- Draws the tapered key of a laboratory tap into its seat by squeezing a rubber ring. Users undo it by hand for cleaning.
- Datum: outer face of the washer under the ring, on the key's axis; z runs outward.
- O-ring: 10 mm bore, 2.5 mm cord, 15 mm outside, squeezed to 2.2 mm, so it fills z = 0 to 2.2. It must stay centred.
- Key's tail: glass, with a round male thread 10 × 2 mm, broken along its length by two flats 8 mm apart, and ending at z = 8.7. As the seat wears it may move out by another 1.5 mm.
- Tightening torque up to 60 N mm, with wet fingers; side knocks of 50 N.
- Room: 20 mm across, out to z = 15.
- Dry in use; detergent, and 121 °C with the nut slack.
- Quantity: 5,000 a year.

Polypropylene stands the steriliser and is kind to a glass thread. The nut is injection moulded on an unscrewing core, which the coarse 2 mm pitch suits.

Its face stands at z = 1.7. A seat 0.5 mm deep and 15 mm wide in that face takes the O-ring, which the tail centres, and bears on it at z = 2.2. The nut itself stays clear of the washer, so only rubber carries the pull.

The thread covers 6.5 mm of the tail, or 3.25 turns, less a 0.5 mm lead-in. The bore runs on to z = 10.2, which leaves the 1.5 mm of take-up asked for. A 1.5 mm floor closes the end.

The outside is 16.6 mm at the face, to surround the ring's seat, and steps down to a grip of about 14.5 mm. Its 24 shallow flutes give wet fingers a hold and run out to the closed end, so the mould can draw off.

CAD program (CadQuery, mm):

```python
"""Nut. Its z runs outward from its open face, which stands 1.7 mm out from the brief's datum."""

import cadquery as cq

ROOT_R = 0.5
LEAD_IN = 0.5
THREAD_D = 10
THREAD_GRIP = 6.5
RECESS, RECESS_R = 0.5, 7.5  # the O-ring's seat in the nut's face
NUT_DEPTH = RECESS + THREAD_GRIP + 1.5  # room beyond the tail to take the nut up
NUT_R, NUT_LENGTH, FLUTES, FLUTE_R = 8.3, 10, 24, 0.7
NUT_OUTER = [(NUT_R, 0), (NUT_R - 0.1, 2.6, 3), (7.3, 4.8, 4), (7.1, NUT_LENGTH, 0.6), (0, NUT_LENGTH)]
NUT_BORE = [(RECESS_R, 0), (RECESS_R - 0.1, RECESS, 0.4), (THREAD_D / 2 + LEAD_IN / 2, RECESS),
            (THREAD_D / 2, RECESS + LEAD_IN), (THREAD_D / 2, NUT_DEPTH, ROOT_R)]
FLUTE_PATH = [(9.1, 2), (7.6, 4.8), (7.3, NUT_LENGTH + 0.5)]


def turned(profile):
    """The solid between a profile and the Z axis."""
    ends = [(0, row[1]) for row in (profile[-1], profile[0]) if row[0]]
    points = [row[:2] for row in profile] + ends
    section = cq.Sketch().polygon(points + points[:1])
    for r, z, radius in (row for row in profile if len(row) == 3):
        section = section.reset().vertices(cq.NearestToPointSelector((r, z, 0))).fillet(radius)
    return cq.Workplane("XZ").placeSketch(section.reset()).revolve(360, (0, 0, 0), (0, 1, 0))


flute = cq.Solid.makeLoft(
    [cq.Wire.makeCircle(FLUTE_R, cq.Vector(r, 0, z), cq.Vector(0, 0, 1)) for r, z in FLUTE_PATH],
    True,
)
flutes = (
    cq.Workplane("XY")
    .polarArray(0, 180 / FLUTES, 360, FLUTES)
    .eachpoint(lambda loc: flute.moved(loc))
)
nut = turned(NUT_OUTER).cut(flutes).cut(turned(NUT_BORE))

result = nut
```
